- Guides the moving mast of a pallet stacker sideways, one pad on each side at the head of the fixed mast.
- Datum: the fixed mast's inner face. The moving mast's flat, painted steel face runs 3 mm away from it.
- The pad sits in a round blind seat in that face, 32.5 across and 7 deep. An M16 set screw comes through the seat's floor and pushes it out.
- Running play to be set: 0.3 mm, and reset as the pad wears.
- Side force: 1.4 kN, with a raised load on a 2% cross slope.
- Sliding: 1,490 mm strokes at 127 mm/s, eight each way an hour.
- 240 a year; indoors, and it must not score the paint down to steel.

A plain disc will do, since the seat holds it and the screw sets it. Acetal slides on painted steel without cutting it, and turns quickly from rod.

The diameter is 32, which drops into the 32.5 seat by hand. With 1 mm chamfers the running face is 30 across, about 707 mm², so 1.4 kN presses it with 2 MPa. That is light for acetal, and the strokes are short.

Thickness follows from the gap. At 0.3 play the pad has to stand 2.7 out of the seat. I make it 9, so 6.3 stays guided and 0.7 is left behind it for setting it further back. As it wears, the screw follows from behind.

Both ends are chamfered alike. The pad can't go in the wrong way round, and its edge rides over paint runs.

The part in FreeCAD (millimetres):

```python
"""Thrust pad. z = 0 is its running face, which stands 2.7 out from the fixed mast's inner face at 0.3 play; z points into the seat."""

import FreeCAD as App
import Part
from FreeCAD import Vector

THRUST_PAD = (32, 9)
EDGE = 1

radius, height = THRUST_PAD[0] / 2, THRUST_PAD[1]

pad = Part.makeCylinder(radius, height)
rims = [e for e in pad.Edges if isinstance(e.Curve, Part.Circle)]
pad = pad.makeChamfer(EDGE, rims)

result = pad
Part.show(result)
```
